On one gear shaft of an actuator, a wheel has to stop at a set distance behind a ball bearing. This part keeps them apart.

- Shaft: 11.97 mm between bearing and wheel.
- Bearing: only the inner ring may be touched; it is 12 mm inside and about 15.8 mm outside.
- Wheel: its flat front face lies 6.5 mm behind the ring, and turns with it.
- Round about: a fixed bore of 21 mm.
- Load: about 4 kN once, when the warmed wheel is pressed home; little afterwards.
- It is slid on from the wheel's end, in grease.
- 2,000 a year.

Nothing moves against this sleeve, so it needs square ends and a true length but no hardness. Free-cutting steel, turned and drilled from bar and faced to 6.5 mm, does that cheaply.

The outside is 15.5 mm. That stays on the inner ring and leaves 2.75 mm to the fixed bore. The 12.2 mm bore slides freely over the shaft. The ring between them has 72 mm² of section, so 4 kN makes 56 MPa, far below yield. The bore's edge is broken at the bearing end, which goes onto the shaft first.

The model, in build123d:

```python
"""Spacer sleeve. The wheel's end lies on z = 0, the bearing's end at the top."""

from collections import namedtuple
from build123d import *

EDGE_BREAK = 0.3
JOINT_Z = -38.5
REAR_BALL = (12, 24, 6)  # ball bearing 6901: bore, outside, width
REAR_BALL_Z = JOINT_Z - REAR_BALL[2]
Stage = namedtuple("Stage", "module wheel pinion heading face width")
STAGES = [Stage(1.25, 49, 13, 0, -15.5, 14),
          Stage(1, 54, 12, 148, -51, 8),
          Stage(0.6, 57, 12, 176, -60, 6),
          Stage(0.5, 64, 14, 241, -67, 4),
          Stage(0.5, 64, 14, 277, -72, 4)]
FLAT = (Align.CENTER, Align.CENTER, Align.MIN)
SLEEVE_BORE, SLEEVE_D, SLEEVE_L = 12.2, 15.5, REAR_BALL_Z - STAGES[1].face


def edges_at(builder, z):
    return [edge for edge in builder.edges() if all(abs((edge @ t).Z - z) < 1e-3 for t in (0, 0.5, 1))]


def circles(builder, z, *diameters):
    return [edge for edge in edges_at(builder, z) if edge.geom_type == GeomType.CIRCLE and any(abs(2 * edge.radius - d) < 1e-3 for d in diameters)]


with BuildPart() as sleeve:
    Cylinder(SLEEVE_D / 2, SLEEVE_L, align=FLAT)
    Hole(SLEEVE_BORE / 2)
    chamfer(circles(sleeve, SLEEVE_L, SLEEVE_BORE), EDGE_BREAK)

result = sleeve.part
```
